Reinforcement for the hatch opening of a wine press drum, 20 a year. Positions count from the hatch's middle.

- Shell: stainless 304, 1,000 mm inside radius, 5 mm wall, 1.5 bar inside. Its girth seams lie 500 mm to each side and are ground flush.
- A neck of upright bars, 20 mm thick and 100 mm high, passes through the shell. It measures 892 mm along the drum and 660 mm across, outside.
- The opening interrupts 0.15 × 1,000 × 892 = 134 kN of hoop force. Neck and reinforcement must lead it round.
- The hatch's flange and slideways take up the outside of the shell.
- Inside, drain channels begin 21.7° round the drum on one side and the membrane 24.3° on the other. Guide vanes begin 595 mm away along the drum.
- Juice and hot caustic touch it, so no open crevices.

Hoop force runs round the drum, so it has to pass the two ends of the opening, and that is where the metal goes. Toward each end the opening removes 446 × 5 = 2,230 mm² of shell. A neck bar gives back 100 × 20 = 2,000 mm², which is too little alone. The doubler reaches 134 mm past the neck and adds 134 × 5 = 670 mm².

Along the sides it is only about 28 mm wide. It stops at 21° there, because the drain channels begin at 21.7°. Its length of 1,160 mm ends 15 mm short of the vanes.

The outside is taken, so the plate lies inside, where pressure pushes it against the shell. It is 5 mm stainless 304, laser cut with its opening and rolled to fit the 1,000 mm radius. It is welded to the neck and sealed by weld all round its edge, so no juice gets behind it.

Without a vent, the air shut in behind the plate would have no way out: it could blow through the last of the weld, and the weld couldn't be tested for leaks. So the shell's designer is asked for a 6 mm hole through the shell only, drilled before the plate is welded in, on the hatch's centre line and 540 mm from its middle, at the end where no slideways run. There it lies 40 mm from the girth seam and 40 mm inside the plate's edge. It takes 6 × 5 = 30 mm² from the 2,670 mm² that neck bar and doubler give back; the 2,640 mm² left still exceed the 2,230 mm² removed. After the leak test the hole is stopped with food-grade grease, so that a later leak still shows outside.

The part in build123d (millimetres):

```python
"""Hatch doubler. Inside the shell, welded to the neck and seal-welded all round."""

from math import asin, cos, degrees, radians, sin
from build123d import *

DRUM_R = 1000  # inside
WALL = 5
NECK_X, NECK_Y = 446, 330
DOUBLER_X, DOUBLER_ANGLE, DOUBLER_T = 580, 21, 5
SHELL_R = DRUM_R + WALL
CUT = Mode.SUBTRACT


def polar(r, angle):
    return r * cos(radians(angle)), r * sin(radians(angle))


def round_drum(r, angle):
    """(y, z) from the drum's axis."""
    return polar(r, 90 + angle)


def drum_sector(radii, angles, x):
    """Sketch of part of a ring about the drum's axis."""
    with BuildSketch(Plane.YZ.offset(x)) as sketch:
        with BuildLine():
            for r in radii:
                CenterArc((0, 0), r, 90 + angles[0], angles[1] - angles[0])
            for angle in angles:
                Line(*(round_drum(r, angle) for r in radii))
        make_face()
    return sketch.sketch


def hatch_opening(r):
    """Cuts the way for the hatch's neck through a rolled plate of that inside radius."""
    edge = degrees(asin(NECK_Y / r))
    extrude(drum_sector((r - WALL, SHELL_R + WALL), (-edge, edge), 0), NECK_X, both=True, mode=CUT)


with BuildPart() as part:
    extrude(drum_sector((DRUM_R - DOUBLER_T, DRUM_R), (-DOUBLER_ANGLE, DOUBLER_ANGLE), 0), DOUBLER_X, both=True)
    hatch_opening(DRUM_R - DOUBLER_T)

result = part.part
```
